Gloved fingers turn this knob to close the lid of a centrifuge rotor, in at most five turns and 2 N m, with 240 N of clamp. Heights are from the face that presses on the lid's thrust washer. The washer is 1.5 mm thick; under it the lid has a 38.2 mm bore and ends 5.5 mm down. The knob must turn in the lid, stay with it and lift it off when unscrewed. It screws onto a hollow post: M30 x 2, full size from 19.5 to 10.5 mm down, then a 27.5 mm land that ends 2 mm down in a 1.2 mm, 45° chamfer. The post stands on a floor 20.5 mm down. No liquid may pass between knob and lid or knob and post. A 6 mm hex key must reach a screw inside the post with the knob in place. The lid's dish has a 46 mm radius at the face and rises 18 mm. The knob spins with the rotor at 15,000 rpm, and is steamed at 121 °C.

Two diameters do the work: a grip for the hand and a threaded neck through the lid. Both are turned from one piece of 6061-T6 bar, then anodised.

The grip is 65 mm across, so 2 N m takes about 62 N at the fingers, and 160 shallow notches stop gloves slipping. It is 14 mm high and stays below the dish's edge. A cup in its top saves mass, and a 19 mm hole lets the key through.

The 38 mm neck reaches 18.5 mm down, which engages 8 mm of thread: four turns. A groove with its upper edge 6 mm down takes a self-locking spiral retaining ring, 0.5 mm below the lid, which lifts the lid on opening; a plain circlip could open at 15,000 rpm. Between ring and face, a second groove holds a 1.5 mm O-ring, squeezed by 12 % in the lid's bore. A 29 mm pocket above the thread holds a 25 x 2 mm O-ring, which meets the post's chamfer just as the knob comes home.

The part in FreeCAD (millimetres):

```python
"""Knob, grip up; z = 0 lies 49.5 mm below the face that presses on the thrust washer (KNOB_Z)."""

import math

import FreeCAD as App
import Part
from FreeCAD import Vector

BREAK, FIT_PLAY, FREE_PLAY = 0.5, 0.2, 0.5
HUB_TOP = 47.5
THREAD_D = 30
THREAD_PITCH = 2
THREAD_LEAD = 1
DISH_Z = 48
BOSS_T = 4
KNOB_D, KNOB_H, CUP_D, CUP_DEPTH, KEYHOLE_D = 65, 14, 60, 8.5, 19
KNURLS, KNURL_DEPTH = 160, 0.4
NECK_D, NECK_END, NUT_TOP = 38, 31, 39.5
WASHER_T = 1.5
NECK_RING = (35, 1.5, 2, 45.4, 0.12)
HUB_RING = (25, 2)
KNOB_RING = (36, 1.85, 1.7, 3.3)
BOSS_Z = DISH_Z - BOSS_T
KNOB_Z = DISH_Z + WASHER_T
KNOB_TOP = KNOB_Z + KNOB_H
CUP_Z = KNOB_TOP - CUP_DEPTH
NUT_BORE = THREAD_D - THREAD_PITCH
KNOB_RING_TOP = BOSS_Z - FREE_PLAY
POCKET_TOP = HUB_TOP + HUB_RING[1] / 2
LID_BORE = NECK_D + FIT_PLAY


def gland(ring, face_r, way):
    """The groove of an O-ring that seals on face_r; way is 1 if it lies outside that face."""
    _, cord, width, z, squeeze = ring
    return face_r + way * cord * (1 - squeeze), z - width / 2, z + width / 2


NECK_GLAND = gland(NECK_RING, LID_BORE / 2, -1)
HUB_GLAND = (HUB_RING[0] / 2 + HUB_RING[1], POCKET_TOP - HUB_RING[1] - FIT_PLAY, POCKET_TOP)
NUT_RELIEF = ((THREAD_D + FREE_PLAY) / 2, NUT_TOP, NUT_TOP + 1.5 * THREAD_PITCH)
KNOB_RING_GROOVE = (KNOB_RING[0] / 2, KNOB_RING_TOP - KNOB_RING[1], KNOB_RING_TOP)
KNOB = [
    (NUT_BORE / 2, NECK_END + 1.5 * THREAD_LEAD), (NUT_BORE / 2 + 1.5 * THREAD_LEAD, NECK_END), (NECK_D / 2, NECK_END, 2 * BREAK), (NECK_D / 2, KNOB_Z),  # neck
    (KNOB_D / 2 - BREAK, KNOB_Z), (KNOB_D / 2, KNOB_Z + BREAK), (KNOB_D / 2, KNOB_TOP - BREAK), (KNOB_D / 2 - BREAK, KNOB_TOP),  # grip
    (CUP_D / 2, KNOB_TOP, BREAK), (CUP_D / 2, CUP_Z, 2 * BREAK), (KEYHOLE_D / 2 + BREAK, CUP_Z), (KEYHOLE_D / 2, CUP_Z - BREAK),  # cup
    (KEYHOLE_D / 2, POCKET_TOP), (NUT_BORE / 2, POCKET_TOP),
]


def half_section(corners):
    """The face through the corners (r, z) or, for a rounded right angle, (r, z, radius)."""
    points = [Vector(corner[0], 0, corner[1]) for corner in corners]
    ends, arcs = [], []
    for i, corner in enumerate(corners):
        p = points[i]
        if len(corner) == 3:
            radius = corner[2]
            to_last = (points[i - 1] - p).normalize() * radius
            to_next = (points[(i + 1) % len(points)] - p).normalize() * radius
            middle = p + (to_last + to_next) * (1 - math.sqrt(0.5))
            ends.append((p + to_last, p + to_next))
            arcs.append(Part.Arc(p + to_last, middle, p + to_next).toShape())
        else:
            ends.append((p, p))
            arcs.append(None)
    edges = []
    for i, arc in enumerate(arcs):
        edges.append(Part.LineSegment(ends[i - 1][1], ends[i][0]).toShape())
        if arc:
            edges.append(arc)
    return Part.Face(Part.Wire(edges))


def bore(r, z0, z1):
    return Part.makeCylinder(r, z1 - z0, Vector(0, 0, z0))


def groove(floor_r, z0, z1):
    return bore(NECK_D, z0, z1).cut(bore(floor_r, z0, z1))


knob = half_section(KNOB).revolve(Vector(0, 0, 0), Vector(0, 0, 1), 360)
knob = knob.cut(bore(THREAD_D / 2, NECK_END, NUT_TOP))  # M30 x 2
knob = knob.cut(bore(*NUT_RELIEF))
knob = knob.cut(bore(*HUB_GLAND))
knob = knob.cut(groove(*NECK_GLAND))
knob = knob.cut(groove(*KNOB_RING_GROOVE))
knob = knob.removeSplitter()

# straight knurl
r = KNOB_D / 2
square = Part.makePolygon([
    Vector(r + KNURL_DEPTH, 0, KNOB_Z),
    Vector(r, KNURL_DEPTH, KNOB_Z),
    Vector(r - KNURL_DEPTH, 0, KNOB_Z),
    Vector(r, -KNURL_DEPTH, KNOB_Z),
    Vector(r + KNURL_DEPTH, 0, KNOB_Z),
])
notch = Part.Face(square).extrude(Vector(0, 0, KNOB_H))
knob = knob.cut([notch.rotated(Vector(0, 0, 0), Vector(0, 0, 1), i * 360 / KNURLS) for i in range(KNURLS)])

result = knob
Part.show(result)
```
